- Carries a drone's rotor motor and speed controller at the end of an arm. Datum: rotor axis at the arm axis's height; the arm comes from -x.
- Arm: 30 mm tube, ending at x -41.6 against a 1.6 mm rubber flange; a top hole at x -66 sets its angle.
- Leads: a 9 mm harness runs from the controller into the tube. The rubber flange belongs to its grommet, which presses into an 18 mm hole at x -40; the harness's plug, 8.2 x 15.6 mm with corners rounded to 1.5 mm, must pass that hole first.
- Motor: 44 mm flange on z 11, 25 mm spigot 2.5 deep, four M3 from below at radius 17 (45°, 135°, 225°, 315°). Three 3.5 mm phase pins pass down at radius 27.5 (70°, 90°, 110°). A 73 mm bell turns above z 18; its shaft turns inside the spigot and reaches down to z 8.
- Controller: 65 mm board hanging at z 5, three M3 at radius 28 (26°, 154°, 270°); heat leaves by a 39 x 16 x 1 mm pad on top, centred at y 7.7.
- Cover: at z -16, four M3 at radius 31.5 (50°, 130°, 230°, 310°), sealed by a 69 mm O-ring.
- Load: 120 N lift, 3.5 N m torque.
- Rain reaches the winding, but must not reach the controller.
- 6,000 a year.

Heat and load both pass through this piece, so it is metal. At 6,000 a year die casting in A380 gives its bosses and pedestal for little machining.

A 3 mm floor divides the pod: the open motor above, the controller below. The pedestal comes down to z 5.8 and squeezes the pad to 0.8 mm. 

To keep water out, the controller's screw holes are blind, an O-ring groove surrounds the motor's screws, and the 5 mm phase holes leave room for a seal round each pin. Two 3 mm drains empty the upper floor. The cover's four screws, at radius 31.5, stand inside its O-ring with their heads outside, so rain would creep in along them, past the ring. Each head is therefore bedded in neutral-cure silicone when the cover goes on, and has a day to cure before it meets rain. Whoever takes the cover off cleans the heads and beds them afresh.

The neck grips 49 mm of tube in a 30.05 mm bore. It is slit underneath and drawn together by two M3 screws, so the pod comes off with hex keys. A third screw, on top, enters the tube's hole and keeps the rotor upright.

Motor seat, neck bore and holes are machined after casting. The outside has 1° of draft, and paint protects it.

CAD program (build123d, mm):

```python
"""Pod housing."""

import functools
import math
from build123d import *

DRAFT = 1  # on walls
RIB_DRAFT = 0.6  # on a post that is given no other angle
LEAD_IN = 0.5
M3_CLEAR = 3.4
M3_TAP = 2.5
SEAL_DEPTH = 0.8
LEAD_WAY = 18
TUBE_D = 30
POD_D, POD_BOTTOM, POD_TOP, POD_DRAFT, POD_INSIDE_DRAFT = 74.4, -16, 16.5, 1, 2.5
POD_ROOM, DECK_UNDER, DECK_TOP = 68.6, 8, 11
DRAIN_D, DRAIN_Z, DRAIN_ANGLES = 3, 12, (153, 207)  # from the floor under the winding, beside the neck
NECK_D, NECK_END, NECK_STOP, NECK_BORE = 35, -91, -40, 30.05
CLAMP_SCREWS, CLAMP_Z, CLAMP_W, CLAMP_FOOT, CLAMP_END, SLIT, SLIT_END = (-84, -68), -21, 14, -25.5, -5, 2.5, -56
NECK_SCREW, NECK_SEAT = -66, 19
COVER_SCREW_R, COVER_SCREW_ANGLES, COVER_BOSS, COVER_THREAD, COVER_DRILLED = 31.5, (50, 130, 230, 310), 6.5, 7.5, 9.5  # inside the cover's O-ring, so the screws' heads are bedded in silicone
ESC_Z = 5
ESC_SCREW_R = 28
ESC_SCREW_ANGLES = (26, 154, 270)
ESC_THREAD, ESC_DRILLED, ESC_BOSS_TOP = 5.2, 6.2, 13.3  # blind, so that the deck stays tight
FET_ROWS = (3.7, 11.6)
GAP_PAD, GAP_PAD_Y = (39, 16, 1), sum(FET_ROWS) / 2  # behind the controller's twelve MOSFETs
PEDESTAL_Z, PEDESTAL_D = ESC_Z + 0.8, 29  # the casting comes down to the pad and squeezes it by a fifth
PEDESTAL_CORNER = 3  # cut off, clear of the processor's capacitor on the controller's back
PHASE_R, PHASE_ANGLES, PHASE_HOLE = 27.5, (70, 90, 110), 5
POST_SPIGOT = 25
POST_FLANGE = 44
REGISTER_Z = 7.5
POST_SEAL, POST_GROOVE_W = 39, 1.6  # O-ring of 1 mm cord under the motor's flange, round its screws
MOTOR_SCREW_R, MOTOR_SCREW_WELL = 17, 6.4
FAR = 400


def tan(degrees):
    return math.tan(math.radians(degrees))


def polar(radius, angle, across=0):
    c, s = math.cos(math.radians(angle)), math.sin(math.radians(angle))
    return (radius * c - across * s, radius * s + across * c)


def inset(points, by):
    """An anticlockwise outline moved inward, with mitred corners."""
    moved = []
    for before, here, after in zip(points[-1:] + points, points, points[1:] + points[:1]):
        a, b = (Vector(*here) - Vector(*before)).normalized(), (Vector(*after) - Vector(*here)).normalized()
        way = Vector(-a.Y - b.Y, a.X + b.X) / (1 + a.dot(b))
        moved.append((here[0] + by * way.X, here[1] + by * way.Y))
    return moved


def faceted(points, *levels):
    """A flat-faced solid through an outline at levels (z, inset), lowest first."""
    rings = [[Vector(x, y, z) for x, y in inset(points, by)] for z, by in levels]
    sides = [[low[i - 1], low[i], high[i], high[i - 1]] for low, high in zip(rings, rings[1:]) for i in range(len(points))]
    return Solid(Shell([Face(Wire.make_polygon(corners)) for corners in (rings[0][::-1], *sides, rings[-1])])).fix()


def drafted(points, start, end, angle=DRAFT):
    """An outline drawn from z = start to z = end, narrowing as it goes."""
    return faceted(points, *sorted([(start, 0), (end, abs(end - start) * tan(angle))]))


def oblong(x0, x1, y0, y1):
    return [(x0, y0), (x1, y0), (x1, y1), (x0, y1)]


def post(d, start, end, angle=RIB_DRAFT):
    """A round post from z = start to z = end, d across at its end and wider at its start."""
    root = d / 2 + abs(end - start) * tan(angle)
    return Solid.make_cone(root, d / 2, abs(end - start), Plane((0, 0, start), (1, 0, 0), (0, 0, end - start)))


def pin(d, start, end):
    """A plain round from one point to another."""
    way = Vector(*end) - Vector(*start)
    return Solid.make_cylinder(d / 2, way.length, Plane(start, z_dir=way))


def turned(points, axis=Axis.Z):
    """A section revolved: (radius, z) about z, or (x, radius) about x."""
    with BuildPart() as part:
        with BuildSketch(Plane.XZ):
            Polygon(*points, align=None)
        revolve(axis=axis)
    return part.part


COVER_SCREWS = [polar(COVER_SCREW_R, a) for a in COVER_SCREW_ANGLES]
ESC_SCREWS = [polar(ESC_SCREW_R, a) for a in ESC_SCREW_ANGLES]
PHASES = [polar(PHASE_R, a) for a in PHASE_ANGLES]
MOTOR_SCREWS = [polar(MOTOR_SCREW_R, 45 + 90 * k) for k in range(4)]
POD_RIM = POD_D / 2 + POD_BOTTOM * tan(POD_DRAFT)


def pod_casting(stock=0):
    """The pod as it leaves the die, before its bores and holes; stock lies on the motor's seat."""
    r, room = POD_D / 2, POD_ROOM / 2
    with BuildPart() as pod:
        add(turned([(NECK_END, 0), (-r + 8, 0), (-r + 8, NECK_D / 2), (NECK_END + 0.6, NECK_D / 2), (NECK_END, NECK_D / 2 - 0.6)], Axis.X))
        add(Pos(NECK_SCREW, 0) * post(COVER_BOSS, NECK_D / 2 - 1, NECK_SEAT, 5))
        add(drafted(oblong(CLAMP_SCREWS[0] + CLAMP_END, CLAMP_SCREWS[1] - CLAMP_END, -CLAMP_W / 2 - 0.2, CLAMP_W / 2 + 0.2), -TUBE_D / 2, CLAMP_FOOT))
        add([pin(POD_D + 0.4, (0, 0, POD_BOTTOM), (0, 0, -FAR)), pin(POD_D + 0.4, (0, 0, POD_TOP), (0, 0, FAR))], mode=Mode.SUBTRACT)
        add(turned([(0, POD_BOTTOM), (POD_RIM, POD_BOTTOM), (r, 0), (r - POD_TOP * tan(POD_DRAFT), POD_TOP), (0, POD_TOP)]))
        add(turned([(0, POD_BOTTOM), (room, POD_BOTTOM), (room - (DECK_UNDER - 1 - POD_BOTTOM) * tan(POD_INSIDE_DRAFT), DECK_UNDER - 1), (room - 2, DECK_UNDER), (0, DECK_UNDER)]), mode=Mode.SUBTRACT)
        add(turned([(0, DECK_TOP + stock), (POST_FLANGE / 2 + 1.5, DECK_TOP + stock), (POST_FLANGE / 2 + 2, DECK_TOP - 0.3), (room - 1.4, DECK_TOP - 0.3), (room - 0.4, DECK_TOP + 0.7), (room, POD_TOP), (0, POD_TOP)]), mode=Mode.SUBTRACT)
        add([Pos(*p) * post(COVER_BOSS, DECK_UNDER + 1, POD_BOTTOM, 1.5) for p in COVER_SCREWS])
        add([Rot(0, 0, a) * drafted(oblong(COVER_SCREW_R, room + 1, -COVER_BOSS / 2 - 0.3, COVER_BOSS / 2 + 0.3), DECK_UNDER + 1, POD_BOTTOM, 1.5) for a in COVER_SCREW_ANGLES])
        add([Pos(*p) * post(COVER_BOSS, DECK_UNDER + 1, end, 3) for p in ESC_SCREWS for end in (ESC_Z, ESC_BOSS_TOP)])
        w, l, _ = GAP_PAD
        x, near, far = w / 2 + LEAD_IN, GAP_PAD_Y - l / 2 - LEAD_IN, GAP_PAD_Y + l / 2 + LEAD_IN
        pedestal = [(-x, near), (x - PEDESTAL_CORNER, near), (x, near + PEDESTAL_CORNER), (x, far), (-x, far)]
        add([drafted(pedestal, DECK_UNDER + 1, PEDESTAL_Z, 3), post(PEDESTAL_D, DECK_UNDER + 1, PEDESTAL_Z, 3)])
        add([Pos(*p) * post(MOTOR_SCREW_WELL, ESC_Z, DECK_UNDER, 5) for p in MOTOR_SCREWS], mode=Mode.SUBTRACT)
        add(drafted(oblong(NECK_END - 1, SLIT_END, -SLIT / 2, SLIT / 2), CLAMP_FOOT - 1, -TUBE_D / 2 + 2), mode=Mode.SUBTRACT)
    return pod.part


def neck_way():
    """The cored way from the tube's stop into the pod."""
    return Plane.YZ * post(LEAD_WAY - LEAD_IN, NECK_STOP - 1, 3 - POD_ROOM / 2, 2)


@functools.cache
def make_pod_housing():
    bore = NECK_BORE / 2
    with BuildPart() as pod:
        add(pod_casting())
        add(turned([(NECK_END, 0), (NECK_STOP, 0), (NECK_STOP, bore), (NECK_END + LEAD_IN, bore), (NECK_END, bore + LEAD_IN)], Axis.X), mode=Mode.SUBTRACT)  # for 30 mm tube
        add(neck_way(), mode=Mode.SUBTRACT)
        add(make_ring(POST_SEAL, POST_SEAL + 2 * POST_GROOVE_W, DECK_TOP - SEAL_DEPTH, DECK_TOP), mode=Mode.SUBTRACT)
        add([pin(POST_SPIGOT, (0, 0, REGISTER_Z), (0, 0, DECK_TOP))]
            + [pin(DRAIN_D, (*polar(POD_ROOM / 2 - 2, a), DRAIN_Z), (*polar(POD_D / 2, a), DRAIN_Z)) for a in DRAIN_ANGLES]
            + [pin(M3_CLEAR, (*p, DECK_UNDER), (*p, DECK_TOP)) for p in MOTOR_SCREWS]
            + [pin(PHASE_HOLE, (*p, DECK_UNDER - 1), (*p, DECK_TOP)) for p in PHASES]
            + [pin(3, (*p, ESC_Z), (*p, ESC_Z + ESC_THREAD)) for p in ESC_SCREWS]  # M3
            + [pin(3, (*p, POD_BOTTOM), (*p, POD_BOTTOM + COVER_THREAD)) for p in COVER_SCREWS]
            + [pin(3, (NECK_SCREW, 0, 0), (NECK_SCREW, 0, NECK_D))]
            + [pin(M3_CLEAR, (x, -CLAMP_W, CLAMP_Z), (x, 0, CLAMP_Z)) for x in CLAMP_SCREWS], mode=Mode.SUBTRACT)
        add([pin(3, (x, 0, CLAMP_Z), (x, CLAMP_W, CLAMP_Z)) for x in CLAMP_SCREWS]
            + [pin(M3_TAP, (*p, ESC_Z), (*p, ESC_Z + ESC_DRILLED)) for p in ESC_SCREWS]
            + [pin(M3_TAP, (*p, POD_BOTTOM), (*p, POD_BOTTOM + COVER_DRILLED)) for p in COVER_SCREWS], mode=Mode.SUBTRACT)
    return pod.part


def make_ring(bore, outside, start, end):
    with BuildPart() as ring:
        with BuildSketch(Plane.XY.offset(start)):
            Circle(outside / 2)
            Circle(bore / 2, mode=Mode.SUBTRACT)
        extrude(amount=end - start)
    return ring.part


result = make_pod_housing()
```
